- Shaft of a camera arm's shoulder motor: drives the gear's wave generator and carries the brake's disc. One per arm, 100 a year.
- Datum: the motor's mounting face, z = 0; gear toward −z.
- Wave generator: bore 12, from z = −11 to −26; its keyway is cut to suit the shaft. It must come off without breaking a bond.
- Seal lip on Ø15, z = −6 to −3.
- Bearings: 15 mm bore at z = −2 to 3; 10 mm bore at z = 41 to 46.
- Rotor: bore 14, length 28, from z = 8, bonded.
- Brake disc: bore 10 with a flat 0.5 mm deep; it floats between z = 49.6 and 57. An angle disc's hub, bore 10, ends at z = 64.
- A 6 mm tube passes through the whole shaft and turns separately; a 6 × 10 × 2 seal closes the gap at the gear end.
- 1.1 Nm peak, 1,600 rpm; brake 0.6 Nm.

The tube sets the bore: 7 mm leaves about half a millimetre all round. Under the wave generator that leaves a wall of only 2.5 mm, and this decides the key. A usual 4 × 4 key would cut through to the bore, so I use 2 × 2 × 8, sunk 1.2 mm. It bears 1.1 Nm / 6 mm = 183 N on 0.8 × 6 mm, or 38 N/mm².

I take 42CrMo4 and turn it in collets, then mill the keyway and the brake's flat. Torsion in the nose is only about 4 N/mm²; the steel is there for the bearing seats, the key and the seal's track.

Diameters fall from a 17 mm collar toward both ends, so every part slides on from its own side. The collar stops the front bearing on one face and the rotor on the other. The wave generator stands between a shoulder and a circlip groove, and so comes off with pliers.

The model, in FreeCAD:

```python
"""Motor shaft."""

import FreeCAD as App
import Part
from FreeCAD import Vector

SLIP = 0.04
GRIP = 0.01  # of a bearing ring in its seat or on its shaft
LEAD = 0.4


def chamfered(profile):
    """A turned profile of (diameter, z) or (diameter, z, chamfer) as plain corners in the XZ plane."""
    corners, out = [Vector(p[0] / 2, 0, p[1]) for p in profile], []
    for k, (p, here) in enumerate(zip(profile, corners)):
        sides = (corners[k - 1], corners[(k + 1) % len(corners)]) if len(p) > 2 else ()
        out += [here + (side - here).normalize() * p[2] for side in sides] or [here]
    return out


def half_section(profile):
    points = chamfered(profile)
    return Part.Face(Part.makePolygon(points + points[:1]))


def groove(x, start, end, width):
    """A slot of one width along z, facing +x; start and end are the centres of its round ends."""
    r = width / 2
    return Part.Face(Part.Wire([
        Part.LineSegment(Vector(x, -r, start), Vector(x, -r, end)).toShape(),
        Part.Arc(Vector(x, -r, end), Vector(x, 0, end + r), Vector(x, r, end)).toShape(),
        Part.LineSegment(Vector(x, r, end), Vector(x, r, start)).toShape(),
        Part.Arc(Vector(x, r, start), Vector(x, 0, start - r), Vector(x, -r, start)).toShape(),
    ]))


def sleeve(outer, inner, length, z):
    base = Vector(0, 0, z)
    return Part.makeCylinder(outer / 2, length, base).cut(Part.makeCylinder(inner / 2, length, base))


# A frameless motor in a square housing; z = 0 is its mounting face, and its shaft points to -z.
HUB = (1, 16)  # of the wave generator: from and to, below the input face
LENGTH = 44
WALL = 10  # between it and its reducer
FIT = SLIP  # of its pilot and its shaft's nose
FRONT_BEARING = (15, 24, 5)
REAR_BEARING = (10, 19, 5)
TUBE_SEAL = (6, 10, 2)
FRONT_BEARING_Z, STATOR_Z = -2, 5
SHAFT_BORE, ROTOR_SEAT, SHAFT_COLLAR, SHAFT_STEP = 7, 14, 17, 12.6
NOSE_D, NOSE_END, CIRCLIP = 12, 3.6, (11.5, 1.1, 1)  # the wave generator stands between a shoulder and a circlip, DIN 471: groove's diameter and width, thickness
KEY = (2, 2, 8)  # DIN 6885 A: width, height, length; a 4 x 4 would break into the bore, and this one bears 1.1 Nm at 38 N/mm2
KEY_DEPTH, FLAT_DEPTH = 1.2, 0.5
SHIELD = 4
SHIELD_SPIGOT = 3
BRAKE = 13
SPACER = 6
BOARD_Z = SHIELD + BRAKE + SPACER  # these behind the housing's end
SHAFT_END = BOARD_Z - 3


def key_z():
    return -WALL - sum(HUB) / 2


def circlip_z():
    """The wall of its groove that is nearer the shaft's nose."""
    return -WALL - HUB[1] - CIRCLIP[1]


def shaft_profile():
    shoulder, nose, tail = -WALL - HUB[0], -WALL - HUB[1] - NOSE_END, LENGTH + SHAFT_END
    front, rear = FRONT_BEARING_Z + FRONT_BEARING[2], LENGTH - SHIELD_SPIGOT
    d1, d2, past = FRONT_BEARING[0], REAR_BEARING[0], rear + REAR_BEARING[2] + 0.5
    return [(SHAFT_BORE, nose + TUBE_SEAL[2]), (TUBE_SEAL[1], nose + TUBE_SEAL[2]), (TUBE_SEAL[1], nose, 0.2), (NOSE_D - FIT, nose, 0.3), (NOSE_D - FIT, shoulder),
            (d1 - SLIP, shoulder, LEAD), (d1 - SLIP, FRONT_BEARING_Z - 1.2), (d1 + GRIP, FRONT_BEARING_Z - 0.7), (d1 + GRIP, front),
            (SHAFT_COLLAR, front), (SHAFT_COLLAR, STATOR_Z + 3), (ROTOR_SEAT - SLIP, STATOR_Z + 3), (ROTOR_SEAT - SLIP, rear - 2, LEAD), (SHAFT_STEP, rear - 2), (SHAFT_STEP, rear),
            (d2 + GRIP, rear), (d2 + GRIP, past), (d2 - SLIP, past + 0.5), (d2 - SLIP, tail, 0.3), (SHAFT_BORE, tail)]


def brake_flat():
    """From and to, along the shaft."""
    return LENGTH + SHIELD, LENGTH + SHAFT_END


shaft = half_section(shaft_profile()).revolve(Vector(0, 0, 0), Vector(0, 0, 1), 360)
shaft = shaft.cut(sleeve(NOSE_D + 1, CIRCLIP[0], CIRCLIP[1], circlip_z()))

reach = (KEY[2] - KEY[0]) / 2
keyway = groove(NOSE_D / 2, key_z() - reach, key_z() + reach, KEY[0])
shaft = shaft.cut(keyway.extrude(Vector(-KEY_DEPTH, 0, 0)))

start, end = brake_flat()
shaft = shaft.cut(Part.makeBox(2, 8, end - start, Vector(REAR_BEARING[0] / 2 - FLAT_DEPTH, -4, start)))

result = shaft
Part.show(result)
```
